A curved aluminium beam slides between rollers, and small side rollers keep it central. They need a running surface on the floor of the beam's channel.

- The channel floor is a flat ring sector: 87.3 wide, centred on radius 870, from −70° to +70°.
- Side rollers: 22 mm in diameter, 14 wide, adjustable in height, rolling along radius 870.
- When the beam lies level they carry its 250 kg. If only two bear, one sees up to 2,050 N.
- Larger rollers pass with their inner faces 3 mm above the channel floor.
- Stop blocks stand on the surface near both ends. Their M8 screws go through into the beam at ±67.5°, on radii 843 and 897.
- The surface stays visible and is wiped with disinfectant.
- Two per system, 300 a year.

Line contact decides the material. With 2,050 N on a roller of radius 11 and length 14, steel on steel reaches about 700 MPa. Hard-rolled 301 stands that and also the disinfectant; the bare aluminium floor would be rolled out.

The piece is flat and curved only in its own plane, so a laser cuts it from sheet with no forming. Sheet of 1.52 mm stays well below the 3 mm at which the large rollers pass, and the adjustable side rollers take up the level.

I make it 86.3 wide, nearly the whole floor. With 0.5 to each wall, the channel itself places the strip when it is bonded in. Four 9 mm holes let the stop blocks' M8 screws through, so the blocks also clamp both ends.

The part in OpenSCAD (millimetres):

```openscad
// Frontal side track. The bright strip on the channel's floor, which is Z 0 here, for the side rollers. The split's plane lies beyond the strip and takes nothing off.

$fn = 96;

INCH = 25.4;
SHEET = 1.52;
ARC_DEEP = 110;
ARC_FLANGE = 11.35;
C_RADIUS = 870;
C_END = 70;
ROLLER = 80;
C_RANGE = [-47, 47];
STOP_BLOCK = [38.1, 76, INCH];
BLOCK_BUFFER = 25;
TONGUE_AT = 17.6;
STOP_GAP = (ROLLER + STOP_BLOCK[0]) / 2 + BLOCK_BUFFER;
STOP_SCREW_HOLE = 9;
STOP_SCREWS = [-27, 27];

// beyond: the degrees from the holder's middle to the block
beyond = TONGUE_AT + atan2(STOP_GAP - ROLLER / 2, C_RADIUS - BLOCK_BUFFER / 2);
C_STOPS = [C_RANGE[1] + beyond, C_RANGE[0] - beyond];
CHANNEL = ARC_DEEP / 2 - ARC_FLANGE;
eps = 0.1;

// A section (x outward, y up) taken round the origin.
module bow(radius, a0, a1) {
    rotate([0, 0, a0])
        rotate_extrude(angle = a1 - a0, $fn = 720)
            translate([radius, 0])
                children();
}

module strip() {
    difference() {
        bow(C_RADIUS, -C_END, C_END)
            translate([0.5 - CHANNEL, 0])
                square([2 * CHANNEL - 1, SHEET]);

        for (a = C_STOPS, across = STOP_SCREWS)
            rotate([0, 0, a])
                translate([C_RADIUS + across, 0, -eps])
                    cylinder(d = STOP_SCREW_HOLE, h = SHEET + 2 * eps);
    }
}

strip();
```
